Background: a motor shaft may sit slightly off the axis of the cam it drives. This part passes the torque between a hub and the cam while letting them shift sideways.

Requirements
1. Peak torque is 1.3 N m, reversing. The hub shifts up to 0.3 mm each way, once a turn.
2. The hub's flange has two slots, 6 mm wide and 3.2 mm deep, running from 11.2 mm radius out to 21.5 mm.
3. The cam has a slot straight across it, 6 mm wide and 3 mm deep, at right angles to the hub's. Its end at the oval is 17.5 mm from the axis.
4. Both sets of slots have 0.3 mm lead-ins. The facing surfaces of hub and cam are 3.7 mm apart.
5. The hub's 21 mm nose passes through the middle.
6. Hub and cam may turn against each other by 400 arc seconds at most.
7. The space around is 49.1 mm across and flexes inwards by 0.3 mm.
8. Yearly need: 5,000.

Two pairs of lugs on opposite faces, at right angles, make this a natural pressing: powder steel, a punch for each level, then sintering. Only the lug flanks are ground. The pores are filled with oil, which helps the small sliding strokes.

The disc is 3.5 mm thick, which leaves 0.1 mm on each side. Lugs are 2.7 mm high, less than the depth of either slot, and reach out to 17 mm radius, just inside the cam's oval. At that radius, 0.015 mm of play in each pair gives 2 × 0.015/17 rad = 364 arc seconds, inside the limit. At peak torque each lug carries about 45 N on some 9 mm² of flank, or 5 MPa.

A 24.4 mm bore leaves 1.7 mm around the hub's nose, more than the float needs. The outside is 44 mm, which clears the flexing space. Chamfers of 0.5 mm lead the lugs in.

The part in CadQuery (millimetres):

```python
"""Oldham disc. Its rear face is at z = 0; the lugs for the hub lie along y, those for the cam along x."""

import cadquery as cq

SLOT_W = 6
DISC_D, DISC_BORE, DISC_T = 44, 24.4, 3.5
LUG_D, LUG_H, LUG_LEAD = 34, 2.7, 0.5
LUG_PLAY = 0.015  # lugs and slots are ground, and paired by size; both pairs together let hub and cam turn 364 arc seconds against each other

lug = (
    cq.Workplane("XY")
    .box(SLOT_W - LUG_PLAY, DISC_D, LUG_H, centered=(True, True, False))
    .edges("|Y and >Z")
    .chamfer(LUG_LEAD)
    .intersect(cq.Workplane("XY").circle(LUG_D / 2).extrude(DISC_D, both=True))
)

disc = (
    cq.Workplane("XY")
    .circle(DISC_D / 2)
    .extrude(DISC_T)
    .union(lug.rotate((0, 0, 0), (0, 1, 0), 180))
    .union(lug.rotate((0, 0, 0), (0, 0, 1), 90).translate((0, 0, DISC_T)))
    .faces(">Z")
    .workplane(origin=(0, 0, 0))
    .hole(DISC_BORE)
)

result = disc
```
